**Job:** first gear stage in the shoulder and elbow drives of a patient couch. It turns the input sleeve of a 63:1 reducer.

**Interfaces**, in mm from the sleeve's axis and its end face:

- Sleeve: Ø110 outside, six M6 threads in its end on Ø92.
- Driving pinion: 24 teeth, module 2, 20°, with its axis 120 away.
- A cable tube of Ø70, which turns slowly with the reducer's output, passes through the middle and must not be touched.
- The gear chamber has a radius of 102, and its floor lies 30 beyond the sleeve's end.

**Duty:** up to 71 N·m at about 105 rpm, both directions, in grease. Play between the teeth shows at the patient, so the gear must run true.

**Quantity:** two in each couch, eight a year.

With the pinion's axis 120 away, module 2 leaves 96 teeth: a pitch diameter of 192, a ratio of 4:1 and a tip diameter of 196, which clears the chamber by 4.

At 71 N·m the tooth force is 71 / 0.096 = 740 N. On a face 20 wide that is a light load, so wear and true running matter more than strength. The wheel is turned from 42CrMo4, drilled, hobbed, induction-hardened and ground.

A short collar, 4 high and Ø122, grips the sleeve's Ø110 and centres the wheel, so the six screws only clamp. Their holes go straight through the 20 face. The heads stand 6 below it and keep 4 to the chamber's floor. The Ø76 bore leaves 3 round the cable tube, and 4.7 of metal between bore and screw holes.

The part in CadQuery (millimetres):

```python
"""Large wheel. The sleeve's end face lies at z = -24: the toothed disc is below it, and the collar reaches up round the sleeve."""

import math
import cadquery as cq

CLEAR = {3: 3.4, 4: 4.5, 5: 5.5, 6: 6.6, 8: 9, 10: 11, 12: 13.5, 14: 15.5, 16: 17.5}
LEAD_IN = 0.5
tube_r, sleeve_r = 35, 55
wheel_bolt, wheel_bolt_r = 6, 46
module, wheel, face = 2, 96, 20
WHEEL_Z = -24
BACKLASH = 0.08


def polar(r, a):
    return r * math.cos(math.radians(a)), r * math.sin(math.radians(a))


def teeth(plane, module, count):
    """Involute teeth, 20 degrees, with a tooth on +x."""
    pitch = module * count / 2
    base, tip, root = pitch * math.cos(math.radians(20)), pitch + module, pitch - 1.25 * module

    def involute(r):
        a = math.acos(min(base / r, 1))
        return math.degrees(math.tan(a) - a)

    def half(r):
        return 90 / count - math.degrees(BACKLASH * module / 2 / pitch) + involute(pitch) - involute(r)

    top, foot = root + module / 2, 180 / count - math.degrees(0.15 * module / root)
    flank = [(r, half(r)) for r in (top, (top + tip) / 2, tip)]
    hollow = [(root, foot), (root + 0.16 * module, 0.735 * half(top) + 0.265 * foot)]  # as the hob's rounded tip leaves it
    side = hollow + flank

    outline = plane
    for k in range(count):
        mid = 360 * k / count
        rise = [polar(r, mid - a) for r, a in side]
        fall = [polar(r, mid + a) for r, a in reversed(side)]
        outline = outline.lineTo(*rise[0]) if k else outline.moveTo(*rise[0])
        outline = (
            outline.threePointArc(rise[1], rise[2])
            .threePointArc(rise[3], rise[4])
            .lineTo(*fall[0])
            .threePointArc(fall[1], fall[2])
            .threePointArc(fall[3], fall[4])
        )
    return outline.close()


WHEEL_PILOT = 4

low = WHEEL_Z - face
disc = (
    teeth(cq.Workplane("XY", origin=(0, 0, low)), module, wheel)
    .pushPoints([(0, 0)])
    .circle(tube_r + 3)
    .polarArray(wheel_bolt_r, 0, 360, 6)
    .circle(CLEAR[wheel_bolt] / 2)
    .extrude(face)
)

# A bore that locates the sleeve, with its lead-in.
collar = (
    cq.Workplane("XY", origin=(0, 0, WHEEL_Z))
    .circle(sleeve_r + 6)
    .circle(sleeve_r)
    .extrude(WHEEL_PILOT)
    .faces(">Z")
    .edges(cq.selectors.RadiusNthSelector(0))
    .chamfer(LEAD_IN)
)

result = disc.union(collar)
```
